Job: a tube that leads a 29 mm cable trunk up through the middle of a robot's turning joint, and keeps the joint's grease away from it.

Heights are from the underside of the base, all on the turning axis:
- The tube is fixed in the turret, which has a 90 mm bore from 343 to 360 mm, open above. Below 343 mm the turret's face is flat.
- A fixed cover below carries a shaft seal for a 90 mm shaft, between 121 and 131 mm. The cover is fitted from below, over the tube.
- A gear sleeve with a 98 mm bore spins round the tube from 160 to 340 mm.
- A rubber cable boot plugs into the top. It needs an 83 mm bore.

The turret turns at up to 125°/s, half a turn each way. The tube carries no load beyond seal drag. Yearly need: 300.

Three neighbours set the diameters: 83 mm inside for the boot, 90 mm at the seal and 90 mm in the turret. Between them the tube is 95 mm across. That leaves 1.5 mm all round to the spinning sleeve and gives a 6 mm wall.

The step at 343 mm is a shoulder against the turret's face, so the press stops at the right height. Above it the seat is 90.1 mm, a 0.1 mm press fit that needs no screws in the grease space. The tube ends at 363 mm, 3 mm proud of the turret, where the boot sits.

Drawn S355 tube already has the hollow form, so only the two ends are turned. The lower seat runs from 119 to 138 mm, past both sides of the seal. It is plunge-ground, because turning marks with a lead would pump grease past the lip. The 1 mm outer chamfer only breaks the edge: it ends at 88 mm, where a 90 mm seal wants a slow taper down to about 85.5 mm, or its lip may fold. The 3.5 mm wall has no room for that taper beside the inner chamfer, so the seal must go on from below over a greased, tapered fitting sleeve. The 2 mm chamfers inside spare the cables.

CAD program (build123d, mm):

```python
"""Guide tube."""

import math
from collections import namedtuple
from build123d import *

STOCK = 3  # machining stock on castings
CUTTER_R = 10  # what the end mill leaves in corners
LEAD = 0.8  # lead-in chamfer of bores and spigots
BEVEL = 1
LEDGE_SEAT = 132
SWING_COVER_T = 12
GUIDE_D = 95
GUIDE_BORE = 83
GUIDE_SEAT = 90
GEAR_ROOM_TOP = 343
CROWN_TOP = 360
GASKET_T = 1
Key = namedtuple("Key", "w h depth")  # DIN 6885, the low form on tubes; by shaft diameter
KEYS = {15: Key(5, 5, 3), 22: Key(6, 6, 3.5), 35: Key(10, 6, 3), 55: Key(10, 6, 3), 115: Key(10, 6, 3)}
Clip = namedtuple("Clip", "groove width t outer lug")  # DIN 471, the largest a spiral ring; by shaft diameter
CLIPS = {15: Clip(14.3, 1.1, 1, 19, 3.6), 35: Clip(33, 1.6, 1.5, 41, 5.6), 45: Clip(42.5, 1.85, 1.75, 52, 6.7),
         55: Clip(52, 2.15, 2, 63, 7.2), 115: Clip(111, 2.65, 2.5, 124, 0)}
UP, DOWN = (Align.CENTER, Align.CENTER, Align.MIN), (Align.CENTER, Align.CENTER, Align.MAX)
CUT = Mode.SUBTRACT
WAYS = {"+X": (1, 0, 0), "-X": (-1, 0, 0), "+Y": (0, 1, 0), "-Y": (0, -1, 0), "+Z": (0, 0, 1), "-Z": (0, 0, -1)}


def facing(way, x=0, y=0, z=0, turn=0):
    """The plane through a point that looks one way; its own x is the piece's x (y, if it looks along x), turned by an angle."""
    across = Vector(WAYS["+Y" if "X" in way else "+X"]).rotate(Axis((0, 0, 0), WAYS[way]), turn)
    return Plane((x, y, z), x_dir=across, z_dir=WAYS[way])


def outline(points, at=Plane.XY):
    """A face with straight sides; a third number rounds that corner."""
    area = sum(a[0] * b[1] - b[0] * a[1] for a, b in zip(points, [*points[1:], points[0]]))
    face = Face(Wire.make_polygon([p[:2] for p in (points if area > 0 else points[::-1])]))
    for x, y, r in (p for p in points if len(p) > 2):
        face = face.fillet_2d(r, [face.vertices().sort_by_distance((x, y, 0))[0]])
    return at * face


def both_sides(half):
    """An outline that is symmetric about x = 0, from its right half."""
    return [*half, *((-p[0], *p[1:]) for p in half[::-1])]


def turned(profile, at=Plane.XY, mode=Mode.ADD):
    """Revolves a profile of (radius, height) about the plane's normal."""
    return revolve(at * outline(profile, Plane.XZ), Axis(at.origin, at.z_dir), mode=mode)


def drum(at, d, height, mode=Mode.ADD):
    """A cylinder that stands on the plane, or hangs under it if the height is negative."""
    with Locations(at):
        Cylinder(d / 2, abs(height), align=UP if height > 0 else DOWN, mode=mode)


Seat = namedtuple("Seat", "at d rise cored fit", defaults=(0, False))  # a round face or a bore, from its floor up
Pad = namedtuple("Pad", "at w h rise", defaults=(STOCK,))  # a flat face
Rim = namedtuple("Rim", "at d side", defaults=(1,))  # the bevelled edge of a round face: its outer one, or with side -1 its inner one


def machine(features):
    tools = []
    for f in features:
        if isinstance(f, Pad):
            corners = both_sides([(f.w / 2, -f.h / 2, CUTTER_R), (f.w / 2, f.h / 2, CUTTER_R)])
            tools.append(extrude(outline(corners, f.at), f.rise + 1, dir=f.at.z_dir, mode=Mode.PRIVATE))
        elif isinstance(f, Rim):
            vee = [(-2 * BEVEL, BEVEL), (LEAD, -BEVEL - LEAD), (LEAD, BEVEL)]
            tools.append(turned([(f.d / 2 + f.side * out, z) for out, z in vee], f.at, Mode.PRIVATE))
        elif isinstance(f, Seat):
            r = f.d / 2
            wall = [(r, f.rise - LEAD), (r + LEAD, f.rise)] if f.fit else [(r, f.rise)]
            tools.append(turned([(0, 0), (r, 0), *wall, (0, f.rise)], f.at, Mode.PRIVATE))
        else:
            profile = [(0, 1)]
            for d, depth in ((f.head, f.sink), (f.tap, f.thread), (f.d, f.depth)):
                if d and -depth < profile[-1][1]:
                    profile += [(d / 2, profile[-1][1]), (d / 2, -depth)]
            hole = turned([*profile, (0, profile[-1][1])], mode=Mode.PRIVATE)
            tools += [f.at.location * Pos(*spot) * hole for spot in f.spots]
    if tools:
        add(tools, mode=CUT)


def stepped(start, steps, inside=False, lead=0.5):
    """Profile of a shaft or bore from its steps (diameter, where it ends), with a chamfer at both ends.
    A third number is a lead-in for a seal, at that step's end."""
    points, z = [], start
    for d, end, *ramp in steps:
        points += [(d / 2, z), *([(d / 2, end - ramp[0]), (d / 2 - ramp[0] / 2, end)] if ramp else [(d / 2, end)])]
        z = end
    (r0, z0), (r1, z1), back = points[0], points[-1], lead if inside else -lead
    return [(r0 + back, z0), (r0, z0 + lead), *points[1:-1], (r1, z1 - lead), (r1 + back, z1)]


Round = namedtuple("Round", "outside inside clips keys recesses rings pockets fillets", defaults=[()] * 7)


def key_seat(d, middle, length):
    with BuildSketch(facing("+X", d / 2 - KEYS[d].depth, 0, middle)) as slot:
        SlotOverall(length, KEYS[d].w, rotation=90)
    extrude(slot.sketch, KEYS[d].h, mode=CUT)


def groove(root, d, start, width):
    turned([(root / 2, start), (d / 2 + 1, start), (d / 2 + 1, start + width), (root / 2, start + width)], mode=CUT)


CORD_DEPTH = 1.6
CORD_GROOVE = 2.8


def ring_groove(d, middle):
    groove(d - 2 * CORD_DEPTH, d, middle - CORD_GROOVE / 2, CORD_GROOVE)


def clip_grooves(shape):
    """Root, shaft, start and width of each circlip's groove; its play lies toward the shaft's end."""
    middle = (shape.outside[0][1] + shape.outside[-1][1]) / 2
    return [(CLIPS[d].groove, d, z - (CLIPS[d].width - CLIPS[d].t) * (z < middle), CLIPS[d].width) for d, z in shape.clips]


def pocket_wall(d, mouth, floor):
    return [(d / 2 + LEAD, mouth), (d / 2, mouth + math.copysign(LEAD, floor - mouth)), (d / 2, floor)]


def lathe_body(shape):
    inside = shape.inside or [(0, shape.outside[0][1]), (0, shape.outside[-1][1])]
    radii = {(d / 2, z): [r] for d, z, r in shape.fillets}
    turned([*((*p, *radii.get(p, ())) for p in shape.outside), *inside[::-1]])
    for sizes in clip_grooves(shape):
        groove(*sizes)
    for root, _, z, width in shape.recesses:
        drum(Plane.XY.offset(z), root, width, CUT)
    for key in shape.keys:
        key_seat(*key)
    for ring in shape.rings:
        ring_groove(*ring)
    for d, mouth, floor in shape.pockets:
        turned([(0, mouth), *pocket_wall(d, mouth, floor), (0, floor)], mode=CUT)


GUIDE_SEAL, GUIDE_LOW, GUIDE_TOP = (90, 110, 10), LEDGE_SEAT - GASKET_T - SWING_COVER_T, CROWN_TOP + 3
GUIDE_TUBE = Round(stepped(GUIDE_LOW, [(GUIDE_SEAL[0], LEDGE_SEAT + 6), (GUIDE_D, GEAR_ROOM_TOP), (GUIDE_SEAT + 0.1, GUIDE_TOP)], lead=1),
                   stepped(GUIDE_LOW, [(GUIDE_BORE, GUIDE_TOP)], inside=True, lead=2))
shape = GUIDE_TUBE
cuts = ()

with BuildPart() as piece:
    lathe_body(shape)
    machine(cuts)

result = piece.part
```
